Please design the handle of a diamond scribing pen, 20,000 a year. It is held like a pencil in gloves, 7 to 10.5 mm thick at the grip, and must not roll on a 10 degree slope. It should weigh 43 to 63 g.

All positions are from the tail face, along the axis:
- A steel shank, 2.96 mm in diameter, has its back face at 128.3 mm and its point at 145 mm. The back end tapers at 15 degrees a side to 2.4 mm. Nothing else may be thicker than 3.5 mm beyond 138 mm.
- A pocket clip's open band, 3.8 mm wide, 0.6 mm thick and 6.8 mm inside, springs on from the side with its rear edge at 15.9 mm. It must not slide along. The clip's foot rests at about 50 mm, on a flat face 4 mm from the axis.

The point takes 10 N at 45 degrees, and 50 N along the axis either way. The handle is wiped with isopropanol and water.

A flat 4 mm from the axis, a grip that must not roll and 43 g or more all point to 8 mm hexagon bar in steel. It weighs 55 g; aluminium would give 19 g. Free-cutting 11SMnPb30 suits the turning, and nickel and chrome keep it from rusting.

The body ends at 137 mm, clear of the slim zone, after a 1:5 taper to 4.5 mm. The hole is reamed to 3 mm, which leaves 0.04 mm of play for retaining compound. It is reamed 8 mm deep but drilled to 8.6 mm, so the reamer runs out freely and the shank's end stops on the drill's cone. Push goes into solid steel; 70 mm² of bond takes the pull at 0.7 MPa.

The clip's groove has a 6.8 mm root and is 3.95 mm wide. A tighter one would jam the band; a wider one lets the clip tip and lose grip. The groove's edges are chamfered at the hexagon's corners.

The part in CadQuery (millimetres):

```python
"""Body."""

from math import cos, radians, tan
import cadquery as cq

BODY_LENGTH = 137
HEX_AF = 8
HEX_R = 0.4  # the bar's corners, as polished
TAIL_D = 7.8  # where the 45 degree chamfer meets the end face
NOSE_D = 4.5
NOSE_TAPER = 1 / 5  # on the diameter
NOSE_BREAK = 0.2
GROOVE_X = 15.8
GROOVE_W = 3.95
GROOVE_D = 6.8  # +-0.03; the band lies flush with the flats
GROOVE_BREAK = 0.4  # on the hexagon's corners
BORE_D, BORE_DEPTH = 3, 8  # reamed to ISO 286 H7
BORE_MOUTH = 3.2
DRILL_D, DRILL_DEPTH, DRILL_ANGLE = 2.8, 8.6, 140


def cone_length(d, angle):
    """Length of a cone with this base diameter and included angle."""
    return d / 2 / tan(radians(angle / 2))


HEX_AC = HEX_AF / cos(radians(30))
NOSE_LENGTH = (HEX_AC - NOSE_D) / NOSE_TAPER

bar = cq.Workplane("YZ").polygon(6, HEX_AC).extrude(BODY_LENGTH).edges("|X").fillet(HEX_R)

# Tail chamfer, nose cone and the groove for the clip
turned = (
    cq.Workplane("XY")
    .polyline([
        (0, 0),
        (BODY_LENGTH, 0),
        (BODY_LENGTH, NOSE_D / 2),
        (BODY_LENGTH - NOSE_LENGTH, HEX_AC / 2),
        (GROOVE_X + GROOVE_W + GROOVE_BREAK, HEX_AC / 2),
        (GROOVE_X + GROOVE_W, HEX_AC / 2 - GROOVE_BREAK),
        (GROOVE_X + GROOVE_W, GROOVE_D / 2),
        (GROOVE_X, GROOVE_D / 2),
        (GROOVE_X, HEX_AC / 2 - GROOVE_BREAK),
        (GROOVE_X - GROOVE_BREAK, HEX_AC / 2),
        ((HEX_AC - TAIL_D) / 2, HEX_AC / 2),
        (0, TAIL_D / 2),
    ])
    .close()
    .revolve(360, (0, 0, 0), (1, 0, 0))
    .faces(">X").edges().chamfer(NOSE_BREAK)
)

# Drilled and reamed hole for the shank
bore = (
    cq.Workplane("XY", origin=(BODY_LENGTH, 0, 0))
    .polyline([
        (0, 0),
        (0, BORE_MOUTH / 2),
        ((BORE_D - BORE_MOUTH) / 2, BORE_D / 2),
        (-BORE_DEPTH, BORE_D / 2),
        (-BORE_DEPTH, DRILL_D / 2),
        (-DRILL_DEPTH, DRILL_D / 2),
        (-DRILL_DEPTH - cone_length(DRILL_D, DRILL_ANGLE), 0),
    ])
    .close()
    .revolve(360, (0, 0, 0), (1, 0, 0))
)

result = bar.intersect(turned).cut(bore)
```
